This plate closes the top of a welded beam in a tracked undercarriage. Distances run forward from the sprocket's axis. It lies on two 6 mm walls, 200 mm over their outer faces, whose flat top edges run from 250 to 1,635 mm. An idler wheel must rise through it: radius 197 mm and 28 mm wide in the middle, radius 175 mm and 72 mm wide at its shoulders, with its axis at 1,601 mm and 96 mm below the plate's underside. The wheel enters from the front and can move back 74 mm. A roller 70 mm in diameter and 151 mm long turns at 772 mm, its axis 44 mm above the walls' top edges, and drops mud. Customers weld cross beams over the plate at 480 and 1,175 mm. We need 300 a year.

The plate must tie the walls, take site welding and let a wheel and mud through. S355 of 5 mm, laser-cut flat, does all three and needs no bending.

It is 194 mm wide, so 3 mm of each wall's edge stays free as a ledge for the fillet weld.

At the plate's underside the wheel reaches √(197² − 96²) = 172 mm behind its axis. Fully back, that is 1,355 mm. The slot starts at 1,323 mm, which leaves 32 mm. It is 110 mm wide, 19 mm clear of each shoulder, and open at the front so that the wheel can slide in. Its closed end is a full half-circle, because the two arms bend about that point and a sharp corner would crack.

The roller passes only 4 mm above the plate, where mud would pack. A window of 64 × 150 mm below it lets the mud fall through.

The model, in OpenSCAD:

```openscad
// Top plate.

$fn = 96;

BEAM_HALF = 100;
BEAM_START = 250;
BEAM_END = 1645;
TOP_T = 5;
TOP_INSET = 3;
CORNER_R = 10;
SLOT_START = 1323;
SLOT_HALF = 55;
MUD_WINDOW = [64, 150];
CARRIER_AT = 772;

// Round at start, cut square at end.
module open_slot(start, half, end) {
    translate([start + half, 0]) {
        circle(half);
        translate([0, -half])
            square([end - start - half, 2 * half]);
    }
}

module rounded_rectangle(size, r) {
    offset(r)
        square([size[0] - 2 * r, size[1] - 2 * r], center = true);
}

linear_extrude(TOP_T)
    difference() {
        translate([BEAM_START, -(BEAM_HALF - TOP_INSET)])
            square([BEAM_END - CORNER_R - BEAM_START, 2 * (BEAM_HALF - TOP_INSET)]);
        open_slot(SLOT_START, SLOT_HALF, BEAM_END);
        translate([CARRIER_AT, 0])
            rounded_rectangle(MUD_WINDOW, CORNER_R);
    }
```
